Fixed to a guitar's wooden face, this part carries six string saddles and a slanted pickup; 3,000 are made a year, for use under sweaty hands. With x in mm from the scale's end toward the neck and y from the centreline toward the bass side, strings rise through the body at x = −15.5, 10.8 mm apart, and run over saddles that need a flat bed from x = −28 to 4. Each saddle is drawn back by an M3 screw about 9 mm above the wood, from an abutment whose inner face is at x = −31; together they pull forward with about 100 N. The pickup, 73.5 × 19.5 mm with round ends, is centred at x = 40.8, its long axis 73° from the strings, and hangs on M3 screws at (32.7, 24.9), (20.2, −16.2) and (55.1, −4.4).

One bent sheet serves as saddle bed, abutment and pickup frame. It is DC01 steel, 2.5 mm thick, laser-cut, bent and then drilled, so the bend can't shift the holes. Chrome resists sweat.

The rear lip stands 13.5 mm high and has a 3.4 mm hole for each length screw, at its own saddle's height. A pull of 100 N about 7 mm above the bed puts only 700 / (82 × 2.5² / 6) = 8 MPa in the lip's root.

The pickup's opening is 1 mm larger all round, so the pickup can move up and down. The plate is 82 mm wide, which leaves 4.4 mm of steel beyond each end of the slanted opening. Four countersunk 3 mm wood screws hold it near the corners. The one beside the opening's bass end has only about 1.5 mm of steel between countersink and opening.

The string holes are countersunk to 4.5 mm, to ease the strings' bend.

The model, in CadQuery:

```python
"""Bridge plate."""

from math import sqrt
import cadquery as cq

SCALE, NUT_PITCH, BRIDGE_PITCH = 648, 7, 10.8
GAUGES = (1.07, 0.81, 0.61, 0.41, 0.28, 0.23)
APEX = SCALE * BRIDGE_PITCH / (BRIDGE_PITCH - NUT_PITCH)  # where the strings' lines meet
NUT_ACTION, ACTION = 0.3, 1.6  # over the frets, at the nut and at fret 12
STRING_HOLE_X, STRING_HOLE_D, STRING_MOUTH_D = -15.5, 3.2, 4.5  # the mouth eases the string's bend
CROWN_Z = 8
NUT_R = 250
END_R = 350
BOARD_X0 = 174
FRET_H = 1.2
PLATE_X0, PLATE_X1, PLATE_W, PLATE_T, PLATE_R, LIP_H, LIP_R = -33.5, 65.5, 82, 2.5, 5, 13.5, 2
PLATE_SCREWS = [(x, y) for x in (-24.5, 60) for y in (-36, 36)]
SADDLE_H = 6
GROOVE_DEPTH = 0.6
SINGLE = cq.Location((40.8, 0, 0), (0, 0, 1), 73)
SINGLE_L = 73.5
SINGLE_W = 19.5
SINGLE_SCREWS = [(-21.5, 15), (21.5, 15), (0, -15)]
PLATE_SCREW = (3, 25)
M3_CLEAR = 3.4


def board_radius(x):
    return NUT_R + (END_R - NUT_R) * (SCALE - x) / (SCALE - BOARD_X0)


def sag(x, y):
    return y * y / (2 * board_radius(x))


def string_y(i, x):
    return (2.5 - i) * BRIDGE_PITCH * (1 - x / APEX)


def string_z(i, x):
    """The underside of string i."""
    return CROWN_Z + FRET_H + NUT_ACTION + 2 * (ACTION - NUT_ACTION) * (1 - x / SCALE) - sag(x, string_y(i, x))


STRING_HOLES = [(STRING_HOLE_X, string_y(i, 0)) for i in range(6)]
LIP_HOLES = [
    (string_y(i, 0), string_z(i, 0) - (sqrt(2) - 1) * gauge / 2 + GROOVE_DEPTH - SADDLE_H / 2)
    for i, gauge in enumerate(GAUGES)
]
BEND_R = LIP_R + PLATE_T  # outside the bend


def bridge_cutouts():
    return (
        cq.Workplane(cq.Plane(SINGLE))
        .slot2D(SINGLE_L + 2, SINGLE_W + 2)
        .pushPoints(SINGLE_SCREWS)
        .circle(M3_CLEAR / 2)
        .extrude(PLATE_T)
    )


plate = (
    cq.Workplane("XZ")
    .moveTo(PLATE_X0, LIP_H)
    .lineTo(PLATE_X0, BEND_R)
    .tangentArcPoint((BEND_R, -BEND_R))
    .lineTo(PLATE_X1, 0)
    .lineTo(PLATE_X1, PLATE_T)
    .lineTo(PLATE_X0 + BEND_R, PLATE_T)
    .tangentArcPoint((-LIP_R, LIP_R))
    .lineTo(PLATE_X0 + PLATE_T, LIP_H)
    .close()
    .extrude(PLATE_W / 2, both=True)
)
plate = plate.edges("|Z and >X").fillet(PLATE_R)
plate = plate.edges("|X and >Z").fillet(LIP_R)
plate = plate.cut(bridge_cutouts())
plate = (
    plate.copyWorkplane(cq.Workplane("XY", origin=(0, 0, PLATE_T)))
    .pushPoints(PLATE_SCREWS)
    .cskHole(M3_CLEAR, 2 * PLATE_SCREW[0], 90)
    .pushPoints(STRING_HOLES)
    .cskHole(STRING_HOLE_D, STRING_MOUTH_D, 90)
)
plate = plate.cut(
    cq.Workplane("YZ", origin=(PLATE_X0, 0, 0))
    .pushPoints(LIP_HOLES)
    .circle(M3_CLEAR / 2)
    .extrude(PLATE_T + 1)
)

result = plate
```
